- This part presents a SATA 7 + 15 drive face to cable sockets and holds its 22 flat contacts.
- Datum: sockets' stop face, y positive toward the cable; x from the centre, positive to the right as seen from the cable with z up; z from the middle plane.
- Tongues: x = -16.695 to -6.285 and -3.875 to 16.695, z = -1 to 0.23, 4.9 long. Keys at their facing edges: 1.15 wide, up to z = 1.3.
- Guide channels: 41.1 across, 3.5 wide, 2.2 high, from y = 4.9 to -2.
- Socket bumps need pockets 2.2 wide, 0.25 deep under the tongues, at x = -12.065, 3.175 and 10.795, y = 0.7 to 3.1.
- Contacts: 0.84 × 0.3, pitch 1.27, from x = -15.875 (seven) and -1.905 (fifteen). Tops at z = 0.21; ends at y = 4.4 (nine) or 3.9. Barbs 0.94 across, within 1.4 of the base's rear.
- Behind: a board 33.7 wide, front edge at y = -4.6, z = -0.2 to 0.8, needs centring. A moulded body grips the base.
- Load: 40 N cable pull.
- 40 °C air; UL 94 V-0; 200,000 a year.

Most of the front is fixed by the sockets; the work is in holding the contacts and passing on the pull. I use PBT-GF30 V-0, injection moulded. A front slide cores the guide channels and a rear slide the contact seats.

The base is 3.4 mm deep. Each contact runs through it in a closed seat of 0.86 × 0.32 mm, 0.02 mm larger than the strip, and on into an open groove in the tongue. The contact's barbs bite 0.04 mm into each side of the seat and hold it. Under the grooves 0.91 mm of tongue remains, and 0.66 mm at the socket pockets. There the data tongue still has 11.6 mm², so 40 N gives 3.5 MPa.

Grooves 0.4 mm deep and 33 mm wide, above and below the base, let the body grip it at 1.5 MPa.

The arms are 3 mm wide, with 0.4 mm radii at their inner roots and 0.5 mm funnels at the channels. Two rear lugs stand 33.9 mm apart and centre the board with 0.1 mm each side.

The model, in FreeCAD:

```python
"""Plug housing. Here y runs away from the cable, and the sockets' stop face is at y = -1."""

import math

import FreeCAD as App
import Part
from FreeCAD import Vector

PITCH = 1.27
PINS = {f"S{n}": (n - 13.5) * PITCH for n in range(1, 8)} | {f"P{n}": (n - 2.5) * PITCH for n in range(1, 16)}
FIRST_MATE = ("S1", "S4", "S7", "P4", "P5", "P6", "P10", "P11", "P12")
KEY_X = (PINS["S7"] + PINS["P1"]) / 2
HOUSING_H, CORE_DRAFT, LEAD_IN = 4, 0.5, 0.3
FLANGE_L, LOCK_L, LOCK_DEPTH, LOCK_W = 1, 1, 0.4, 33  # grooves in which the body grips the flanges
PLUG_W, PLUG_FACE = 42.7, -1
PLUG_REAR, GUIDE_DEPTH = 2.4, 6.9
DATA_W, POWER_W, TONGUE_GAP, TONGUE_L, TONGUE_T, TONGUE_Z = 10.41, 20.57, 2.41, 4.9, 1.23, -1
KEY_W, KEY_H = 1.15, 2.3
ARM_W, ARM_CORNER, ARM_ROOT_R = 3, 0.6, 0.4
GUIDE_SPAN, GUIDE_W, GUIDE_H, GUIDE_LEAD_IN = 41.1, 3.5, 2.2, 0.5
DETENT_X = (PINS["S4"], PINS["P5"], PINS["P11"])
DETENT_W, DETENT_L, DETENT_DEPTH, DETENT_SETBACK = 2.2, 2.4, 0.25, 1.8
LUG_W, LUG_L, LUG_H = 0.8, 2.5, 1.6
PLUG_TIP, TONGUE_TOP = PLUG_FACE - TONGUE_L, TONGUE_Z + TONGUE_T
INNER_W = 35.5
STRIP_T, BLADE_W, BLADE_LONG, BLADE_SHORT = 0.3, 0.84, 4.4, 3.9
TIP_W, TIP_L, TIP_R = 0.55, 0.7, 0.2
SEAT_PLAY = 0.02


def both_sides(half):
    """A symmetric outline from the points of its right half."""
    return half + [(-x, y) for x, y in reversed(half)]


def prism(points, direction):
    """A closed outline, extruded."""
    return Part.Face(Part.makePolygon(points + points[:1])).extrude(direction)


def box_behind(x, y, z, width, length, height):
    """A box that starts at y and is centred on x and z."""
    return Part.makeBox(width, length, height, Vector(x - width / 2, y, z - height / 2))


def tapered_core(x, width, height, length, taper):
    """A core that narrows from the plug's tip inwards."""
    inset = length * math.tan(math.radians(taper))
    return Part.makeWedge(
        x - width / 2, PLUG_TIP, -height / 2, -height / 2 + inset, x - width / 2 + inset,
        x + width / 2, PLUG_TIP + length, height / 2, height / 2 - inset, x + width / 2 - inset,
    )


def edges_at(solid, y):
    """The edges that lie in the plane at y."""
    return [e for e in solid.Edges if all(abs(v.Y - y) < 1e-6 for v in e.Vertexes)]


def is_upright(edge):
    return abs(edge.Vertexes[0].Z - edge.Vertexes[-1].Z) > 1e-6


def lock_grooves(y):
    z = (HOUSING_H - LOCK_DEPTH) / 2
    return [box_behind(0, y, groove_z, LOCK_W, LOCK_L, LOCK_DEPTH) for groove_z in (z, -z)]


def plug_blank():
    """The plug housing's outer shape, without its hollows."""
    # Base and guide arms
    outer, inner = PLUG_W / 2, PLUG_W / 2 - ARM_W
    plan = both_sides([(inner, PLUG_FACE), (inner, PLUG_TIP + ARM_CORNER), (inner + ARM_CORNER, PLUG_TIP),
                       (outer, PLUG_TIP), (outer, PLUG_REAR)])
    base = prism([Vector(x, y, -HOUSING_H / 2) for x, y in plan], Vector(0, 0, HOUSING_H))
    base = base.makeFillet(ARM_ROOT_R, [e for e in edges_at(base, PLUG_FACE) if is_upright(e)])
    base = base.cut(lock_grooves(PLUG_REAR - FLANGE_L - LOCK_L))
    # Two L-shaped tongues with a lead-in
    tongues = []
    for side, width in ((-1, DATA_W), (1, POWER_W)):
        x = KEY_X + side * TONGUE_GAP / 2
        end_x = x + side * width
        profile = [
            (x, TONGUE_Z), (end_x, TONGUE_Z), (end_x, TONGUE_TOP),
            (x + side * KEY_W, TONGUE_TOP), (x + side * KEY_W, TONGUE_Z + KEY_H), (x, TONGUE_Z + KEY_H),
        ]
        tongue = prism([Vector(px, PLUG_FACE, pz) for px, pz in profile], Vector(0, -TONGUE_L, 0))
        lead_in_edges = [e for e in edges_at(tongue, PLUG_TIP)
                         if not is_upright(e) or abs(e.CenterOfMass.x - end_x) < 1e-6]
        tongues.append(tongue.makeChamfer(LEAD_IN, lead_in_edges))
    # Lugs that centre the board; it floats between them lengthwise, which takes up its routed size
    lugs = [box_behind(side * (INNER_W - LUG_W) / 2, PLUG_REAR, 0, LUG_W, LUG_L, LUG_H) for side in (-1, 1)]
    return base.multiFuse(tongues + lugs).removeSplitter()


# Guide channels for a socket's posts, with funnels
guides = [
    tapered_core(side * (GUIDE_SPAN - GUIDE_W) / 2, GUIDE_W, GUIDE_H, GUIDE_DEPTH, CORE_DRAFT)
    for side in (-1, 1)
]
funnels = [
    tapered_core(side * (GUIDE_SPAN - GUIDE_W + GUIDE_LEAD_IN) / 2,
                 GUIDE_W + GUIDE_LEAD_IN, GUIDE_H + 2 * GUIDE_LEAD_IN, GUIDE_LEAD_IN, 45)
    for side in (-1, 1)
]
plug = plug_blank().cut(guides).cut(funnels)

# A seat for each blade, through the base and on as a groove in the tongue
side = (BLADE_W + SEAT_PLAY) / 2
for length, first in ((BLADE_LONG, True), (BLADE_SHORT, False)):
    end = PLUG_FACE - length
    outline = both_sides([(TIP_W / 2, end), (side, end + TIP_L), (side, PLUG_REAR)])
    seat = prism([Vector(x, y, TONGUE_TOP - STRIP_T - SEAT_PLAY) for x, y in outline],
                 Vector(0, 0, STRIP_T + SEAT_PLAY))
    seat = seat.makeFillet(TIP_R, [e for e in edges_at(seat, end) if is_upright(e)])
    seats = [seat.translated(Vector(x, 0, 0)) for pin, x in PINS.items() if (pin in FIRST_MATE) == first]
    plug = plug.cut(seats)

# Pockets under the tongues for the detents of the cable sockets
detents = [
    box_behind(x, PLUG_TIP + DETENT_SETBACK, TONGUE_Z, DETENT_W, DETENT_L, 2 * DETENT_DEPTH)
    for x in DETENT_X
]

result = plug.cut(detents).removeSplitter()
Part.show(result)
```
